We need the top guard of a palm-sized drone. Players catch the drone by it, with up to 15 N on the crown, and it shares 20 N wall bumps with the frame below. Air must pass freely; a 12 mm rod must not.

Take the floor as z 0 and the drone's centre as the axis. The frame's rim ends at z 29.5, outer radius 60 mm. At 0° and every 90°, a 1.4 mm thread-forming screw comes up at (57, 4.4), its tip at z 33.5, and a 1.2 mm peg stands 1.8 high at (57, −4.4). At 45° and every 90°, a tongue 1.4 × 0.8 mm stands 1.8 high at radius 58.8.

Four propellers turn on the 45° diagonals at radius 33.5. Each sweeps a radius of 22 mm; hubs reach z 30.8. Total height may not pass 60 mm. It is used indoors, and we build 200,000 a year.

A hand on the crown is best carried by an arch, so the guard is part of a sphere of 105 mm radius, with its crown at z 53.3. Four ribs 3.2 mm wide and four 1.9 mm wide lead the load to the rim. The wide ones have a keel that makes them 3 mm deep near the middle, where a push on the crown bends them most.

Five rings, 1.5 mm wide, close the gaps. Measured along the dome, the widest is 10.7 mm, so the rod can't pass.

I mould it in polypropylene for low mass and for bumps. The eight rim slots, 3.6 mm high, are open at the joint, so the core forms them and no slides are needed.

Behind each post at 0° and every 90° stand two bosses: one with a 1.1 mm pilot for the screw, one with a 1.4 mm hole for the peg. The diagonal posts hold a round column, 57.6 mm from the middle, which leaves the blades 2.1 mm and has a socket for the tongue.

The part in CadQuery (millimetres):

```python
"""Upper cage."""

import math
import cadquery as cq

ROTOR_ANGLES = (45, 135, 225, 315)
SENSOR_ANGLES = (0, 90, 180, 270)
CAGE_R = 60
CAGE_TOP = 53.3
DOME_R = 105  # the dome is part of a sphere
HUB_R = 4.6
RING_RADII = (13.2, 20.7, 29, 40.3, 51.4)
RING_W, RING_T, RING_LAND = 1.5, 0.85, 0.35  # flat on top, bevelled underneath; the first is as deep as the ribs
WIDE_RIB, NARROW_RIB, RIB_T = 3.2, 1.9, 1.2
SPINE_W, SPINE_H = 1.2, 1.8  # under the middle of each wide rib, running out toward the last ring
MESH_CORNER = 1
HOOP_IN, HOOP_EDGE = 58, 1.2  # the upper hoop's edge is rounded
SLOT_TOP, SLOT_W, SLOT_CORNER = 33.1, 34.8, 1
POST_T = 1
POST_FLAT, GUSSET_IN, GUSSET_W = 5.2, 55.8, 1.4  # each sensor post has a flat outside, and a gusset under its wide rib
COLUMN_X, COLUMN_W, COLUMN_D = 58.8, 3, 2.4  # a round column inside each motor post, 2 clear of the blade
TONGUE_W, TONGUE_T, TONGUE_H = 1.4, 0.8, 1.8  # the frame's tongue, which ties post and frame at the seam
SEAM_Z = 29.5  # the two cage halves meet here
DIMPLE_R, DIMPLE_DEEP = 1.4, 0.25  # a ball's radius, and how deep it sinks into each wide rib
RIM_BOSS_X, RIM_BOSS_Y, RIM_BOSS_TOP = 57, 4.4, 33.6  # a screw on one side of each sensor post's middle, a peg on the other
PILOT_D = 1.1
BOSS_D = 3
LUG_OUT = 59.3  # the column ends 0.1 short of this, inside the post's wall
PEG_D = 1.2
PEG_PLAY = 0.1
DRAFT = math.tan(math.radians(1))


def polar(r, angle):
    return r * math.cos(math.radians(angle)), r * math.sin(math.radians(angle))


def around(part, count, start=0):
    """Copies of a part, turned evenly about the z axis."""
    shape = part.val()
    return cq.Workplane("XY").polarArray(0, start, 360, count).eachpoint(lambda loc: shape.moved(loc))


def section(points, plane="XZ"):
    """A closed outline. A point with a third number is reached along an arc of that radius, clockwise if positive."""
    outline = cq.Workplane(plane).moveTo(*points[0][:2])
    for p in points[1:]:
        if len(p) > 2:
            outline = outline.radiusArc(p[:2], p[2])
        else:
            outline = outline.lineTo(*p)
    return outline.close()


def core_pin(d, depth):
    """A drafted hole that has its size halfway down. Its mouth is at z = 0."""
    return cq.Workplane(obj=cq.Solid.makeCone((d + DRAFT * depth) / 2, (d - DRAFT * depth) / 2, depth))


def dome(r, below=0.0):
    """The point of the upper cage's sphere at a radius, or so far below it."""
    return r, CAGE_TOP - DOME_R + math.sqrt(DOME_R**2 - r**2) - below


def cage_skin():
    """The upper cage's outer line, from the top down to the seam."""
    return [dome(0), (*dome(CAGE_R - 0.8), DOME_R), (CAGE_R - 0.25, SLOT_TOP + 1, HOOP_EDGE), (CAGE_R - 0.15, SLOT_TOP), (CAGE_R, SEAM_Z)]


def cage_ribs(grow=0.0):
    """The ribs at full height, each side moved out by grow."""
    height = CAGE_TOP + 1
    length, width = 2 * (CAGE_R + grow), WIDE_RIB + 2 * grow
    narrow = (
        cq.Workplane("XY")
        .polarArray((RING_RADII[0] + CAGE_R) / 2, ROTOR_ANGLES[0], 360, 4)
        .rect(CAGE_R - RING_RADII[0] + 2 * grow, NARROW_RIB + 2 * grow)
        .extrude(height)
    )
    return (
        cq.Workplane("XY").rect(length, width).extrude(height)
        .union(cq.Workplane("XY").rect(width, length).extrude(height))
        .union(narrow)
    )


def cage_openings():
    height = CAGE_TOP + 1
    mesh = cq.Workplane("XY").circle(HOOP_IN).extrude(height)
    for r in reversed(RING_RADII):
        mesh = mesh.cut(cq.Workplane("XY").circle(r + RING_W / 2).circle(r - RING_W / 2).extrude(height))
    mesh = mesh.cut(cq.Workplane("XY").circle(HUB_R).extrude(height)).cut(cage_ribs())
    return mesh.edges("|Z").fillet(MESH_CORNER)


def rib_keels():
    """The ribs and the hub are deeper than the rings, and each wide rib has a keel."""
    end = HOOP_IN + 1
    layer = section([dome(0, 0.15), (*dome(end, 0.15), DOME_R), dome(end, RIB_T), (*dome(HUB_R - 1, RIB_T), -DOME_R), (0, dome(HUB_R - 1, RIB_T)[1])])
    full, last = RING_RADII[2], RING_RADII[-1]
    keel = section([dome(0, RING_LAND), (*dome(last, RING_LAND), DOME_R), dome(last, RIB_T - 0.1), (*dome(full, RIB_T + SPINE_H), -DOME_R), (*dome(0, RIB_T + SPINE_H), -DOME_R)])
    return (
        cage_ribs(0.1)
        .union(cq.Workplane("XY").circle(HUB_R + 1).extrude(CAGE_TOP))
        .intersect(layer.revolve(360, (0, 0, 0), (0, 1, 0)))
        .union(around(keel.extrude(SPINE_W / 2, both=True), 4))
    )


def rim_slot():
    return (
        cq.Workplane("YZ", origin=(CAGE_R - 8, 0, SLOT_TOP - 4))
        .rect(SLOT_W, 8)
        .extrude(10)
        .edges("|X")
        .fillet(SLOT_CORNER)
    )


def rim_bosses():
    """Two bosses behind a sensor post, each tied to the post and the hoop, with the post's gusset between them and its flat outside."""
    height = dome(HOOP_IN + 1, 0.5)[1] - SEAM_Z
    grow = DRAFT * height
    tie_l, tie_w = CAGE_R - RIM_BOSS_X - 0.95, BOSS_D - 0.6
    tie = (
        cq.Workplane("XY", origin=(tie_l / 2, 0, 0))
        .rect(tie_l, tie_w)
        .workplane(offset=height)
        .rect(tie_l + 2 * grow, tie_w + 2 * grow)
        .loft(ruled=True)
    )
    boss = cq.Workplane(obj=cq.Solid.makeCone(BOSS_D / 2, BOSS_D / 2 + grow, height)).union(tie)
    bosses = (
        boss.translate((RIM_BOSS_X, RIM_BOSS_Y, SEAM_Z))
        .union(boss.translate((RIM_BOSS_X, -RIM_BOSS_Y, SEAM_Z)))
        .cut(cq.Workplane("XY", origin=(0, 0, RIM_BOSS_TOP)).circle(HOOP_IN).extrude(5))
    )
    for side, d in ((1, PILOT_D), (-1, PEG_D + 2 * PEG_PLAY)):
        bosses = bosses.cut(core_pin(d, RIM_BOSS_TOP - SEAM_Z).translate((RIM_BOSS_X, side * RIM_BOSS_Y, SEAM_Z)))
    outer = CAGE_R - 0.7
    gusset = section([(GUSSET_IN + 0.1, SEAM_Z), (outer, SEAM_Z), (outer, SLOT_TOP + 1), dome(HOOP_IN, 0.6), dome(GUSSET_IN - 2, 0.6), (GUSSET_IN, SLOT_TOP + 1.5)]).extrude(GUSSET_W, both=True)
    wide = GUSSET_W / 2 + DRAFT * (CAGE_TOP - SEAM_Z)
    gusset = gusset.intersect(section([(-GUSSET_W / 2, SEAM_Z), (GUSSET_W / 2, SEAM_Z), (wide, CAGE_TOP), (-wide, CAGE_TOP)], "YZ").extrude(CAGE_R))
    flat = section([(outer, SEAM_Z), (CAGE_R + 0.1, SEAM_Z), (CAGE_R - 0.05, SLOT_TOP), (CAGE_R - 0.4, SLOT_TOP + 0.8), (outer, SLOT_TOP + 0.8)]).extrude(POST_FLAT / 2, both=True)
    return bosses.union(gusset).union(flat)


def column(z, height, taper):
    """The round column inside a motor post, from one level up to another."""
    grow = -height * math.tan(math.radians(taper))
    return (
        cq.Workplane("XY", origin=(COLUMN_X, 0, z))
        .slot2D(COLUMN_W, COLUMN_D, 90)
        .workplane(offset=height)
        .slot2D(COLUMN_W + 2 * grow, COLUMN_D + 2 * grow, 90)
        .loft(ruled=True)
        .intersect(cq.Workplane("XY").box(LUG_OUT - 0.1, 2 * COLUMN_W, CAGE_TOP, centered=(False, True, False)))
    )


def motor_post():
    """A column that runs up into the narrow rib's end."""
    under = section([(HOOP_IN - 1, SEAM_Z), (CAGE_R, SEAM_Z), dome(CAGE_R, 0.4), dome(HOOP_IN - 1, 0.4)])
    return column(SEAM_Z, dome(HOOP_IN - 1)[1] - SEAM_Z, -0.6).intersect(under.extrude(COLUMN_W, both=True))


def tongue(play=0.0):
    """The frame's tongue, or with play its socket in the motor post."""
    return (
        cq.Workplane("XY", origin=(COLUMN_X, 0, SEAM_Z))
        .slot2D(TONGUE_W + 2 * play, TONGUE_T + 2 * play, 90)
        .extrude(TONGUE_H + 3 * play, taper=1)
    )


def cage_dimples():
    centres = [
        (*polar(r, angle), dome(r)[1] + DIMPLE_R - DIMPLE_DEEP)
        for r, angle in zip((RING_RADII[3], RING_RADII[2]) * 2, SENSOR_ANGLES)
    ]
    return cq.Workplane("XY").pushPoints(centres).sphere(DIMPLE_R, direct=cq.Vector(0, 1, 0))


inside = [(CAGE_R - POST_T, SEAM_Z), (CAGE_R - POST_T - 0.15, SLOT_TOP + 0.6), dome(HOOP_IN - 0.1, RING_T)]
for r in reversed(RING_RADII):
    root, deep = RING_W / 2 + 0.05, RIB_T - 0.05 if r == RING_RADII[0] else RING_T
    inside += [(*dome(r + root, RING_LAND), -DOME_R), dome(r + RING_W / 4, deep), dome(r - RING_W / 4, deep), dome(r - root, RING_LAND)]
inside += [(*dome(0, RING_LAND), -DOME_R)]
cage = (
    section(cage_skin() + inside)
    .revolve(360, (0, 0, 0), (0, 1, 0))
    .rotate((0, 0, 0), (0, 0, 1), 22.5)
    .union(rib_keels())
    .cut(cage_openings())
    .cut(around(rim_slot(), 8, 22.5))
    .union(around(rim_bosses(), 4))
    .union(around(motor_post(), 4, ROTOR_ANGLES[0]))
    .cut(around(tongue(PEG_PLAY), 4, ROTOR_ANGLES[0]))
    .cut(cage_dimples())
)

result = cage
```
